A greased gear case in a rover is open at top and bottom, and each opening needs a lid.

1. The opening lies between two side walls 118 mm apart, which rise past it. The lid must drop in between them.
2. It rests on the edges of two end plates. Each edge is 10 mm wide, and their outer faces are 108 mm apart.
3. Each edge has two M3 threads, 8 mm deep. From the middle of the opening they lie 49 mm toward the ends and 40 mm toward the side walls.
4. It keeps grease in and dust out, and comes off for service. The upper one also carries a 25 g instrument on its support, under two of the screws.
5. Two are needed a year.

Nothing loads this lid beyond a small instrument, so thin sheet will do. I cut it by laser from 1.2 mm 5052-H32, flat, with no folds.

It is 108 mm long, flush with the end plates' outer faces, so it covers the full 10 mm of each edge. Across, it measures 117.4 mm. That leaves 0.3 mm to each side wall, enough to drop it in and narrow enough for sealant to bridge.

Four 3.4 mm holes take the M3 screws. The sealant closes the two sides that have no screws, so I add no gasket groove or flange. The same piece fits top and bottom.

The part in build123d (millimetres):

```python
"""Case cover. Laid on with sealant, once the teeth are packed with grease"""

from build123d import *

CLEAR = {3: 3.4, 4: 4.5, 5: 5.5}  # clearance holes
BAR = 20
RAIL_Y = 80
RAIL_IN = RAIL_Y - BAR / 2
SHEET = 1.2
CASE_T = 10
CASE_X = 44
SHIM_T = 1
CHEEK_AT = RAIL_IN - SHIM_T
CASE_AT = CHEEK_AT - CASE_T
CHEEK_X = CASE_X + CASE_T
CASE_SCREW_X = CASE_X + CASE_T / 2
COVER_SCREW_Y = 40


def corners(x, y):
    return [(i * x, j * y) for i in (-1, 1) for j in (-1, 1)]


with BuildPart() as cover:
    with BuildSketch():
        RectangleRounded(2 * CHEEK_X, 2 * CASE_AT - 0.6, 2)
        with Locations(*corners(CASE_SCREW_X, COVER_SCREW_Y)):
            Circle(CLEAR[3] / 2, mode=Mode.SUBTRACT)
    extrude(amount=SHEET)

result = cover.part
```
